A flat ABS air box on the back of a therapy glove shares one supply among five digits. This part closes the box's open end, which faces the elbow, and makes two of its connections.

- Box rim: 69.8 x 15.8 mm outside with 5 mm corners. The opening is 66.8 x 12.8 mm and 5.4 mm deep, and narrows inward by 1° a side. A ridge 0.4 mm high and 0.6 mm wide at its foot is moulded on the rim, all round.
- Datum: the middle of the opening. The supply hose, 6 x 4 mm polyurethane, arrives square to the rim 22.5 mm to the little finger's side. The thumb's tube, 5 x 3 mm silicone, leaves square to it 13 mm to the thumb's side.
- Pressure -60 to +110 kPa. The closure is permanent and airtight.
- The hose is clamped after fitting and may be tugged.
- Sleeves pass over it, so outside edges must be smooth.
- 20,000 a year.

At 110 kPa the air pushes on the opening with 0.11 x 66.8 x 12.8 = 94 N, all round a thin rim. A weld carries that evenly and seals at once, so the cap is moulded in ABS like the box and welded to it ultrasonically. The ridge on the rim melts first and starts the weld, so the cap's own face is flat there.

The plate is 2 mm thick. Across the 12.8 mm opening it bends with about 0.75 x 0.11 x (12.8 / 2)² = 3.4 MPa, little for ABS. A lip 3 mm deep enters the opening with 0.05 mm of play a side and centres the cap while it is welded. The outer edge is rounded to 1.5 mm.

Both barbs are 6 mm long and moulded on. The hose's is 4.8 mm for a 4 mm bore, with a 2 mm passage. The tube's is 4.0 mm for a 3 mm bore, with a 1.5 mm passage. Each has a thinner shank behind its barb, where the hose's clamp can grip.

The part in CadQuery (millimetres):

```python
"""Distributor cap. Welded ultrasonically onto the distributor's rim; it has the inlet and the outlet to the thumb."""

import math
import cadquery as cq

BARB_L = 6
BARB_D = 3.6
BARB_SHANK = 3.2
DRAFT = 1
CLOTH = 2
WRAP_RUN = ((-41.8, 40), (-41.8, 72.5), (22, 73.5), (62, 55))
KEEPER_R = 3.7
KEEPER_Y = WRAP_RUN[0][0] - CLOTH
TUBE_BORE = 3
HOSE_BORE = 4
HOSE_BARB = 4 / 3  # the hose's barb is so much larger than the outline in barb()
BOX_AT, BOX_L, BOX_W, BOX_H, BOX_R, BOX_WALL = (30, -25, 21.5), 28, 70, 16, 5, 1.6
CHEEK = 21
CAP_T = 2
CAP_LIP = 3
SPOUT, SPOUT_BORE = 1.12, 1.5  # the thumb's barb is so much thicker than the outline in barb(); the bore at its tip
CAP_OUTLETS = {"thumb": 13}
INLET = KEEPER_Y - KEEPER_R - BOX_AT[1]


def turned(profile):
    """A solid of revolution about X through the corners (x, diameter)."""
    return cq.Workplane("XY").polyline([(x, d / 2) for x, d in profile]).close().revolve(360, (0, 0, 0), (1, 0, 0))


def taper(length):
    """What a diameter loses by its draft."""
    return 2 * length * math.tan(math.radians(DRAFT))


def barb(x):
    """Outline of a barb for 5 x 3 tube, from its root at x to its tip."""
    return [(x, BARB_SHANK), (x + BARB_L / 2, BARB_SHANK), (x + BARB_L / 2, BARB_D), (x + BARB_L, TUBE_BORE)]


def nozzle(size=1):
    """A barb along X, from its root."""
    return turned([(0, 0), *[(x, d * size) for x, d in barb(0)], (BARB_L, 0)])


def box_section(inset=0):
    return cq.Sketch().rect(BOX_W - 2 * inset, BOX_H - 2 * inset).vertices().fillet(BOX_R - inset).reset()


def spout(size=SPOUT, bore=SPOUT_BORE):
    """A barb along X, from its root, and its passage through the wall behind it."""
    passage = turned([(-CAP_T, 0), (-CAP_T, bore + taper(BARB_L + CAP_T) / 2), (BARB_L, bore), (BARB_L, 0)])
    return nozzle(size), passage


inward = cq.Plane(origin=(0, 0, 0), xDir=(0, 1, 0), normal=(-1, 0, 0))

lip = cq.Workplane(inward).placeSketch(box_section(BOX_WALL + 0.05)).extrude(CAP_LIP, taper=DRAFT)
recess = cq.Workplane(inward).placeSketch(box_section(2 * BOX_WALL)).extrude(CAP_LIP, taper=-DRAFT)

result = (
    cq.Workplane("YZ")
    .placeSketch(box_section(taper(BOX_L - CHEEK) / 2))
    .extrude(CAP_T)
    .faces(">X")
    .edges()
    .fillet(CAP_T - 0.5)
    .union(lip)
    .cut(recess)
)
for y, (outside, passage) in ((INLET, spout(HOSE_BARB, HOSE_BORE / 2)), *[(y, spout()) for y in CAP_OUTLETS.values()]):
    result = result.union(outside.translate((CAP_T, y, 0))).cut(passage.translate((CAP_T, y, 0)))
```
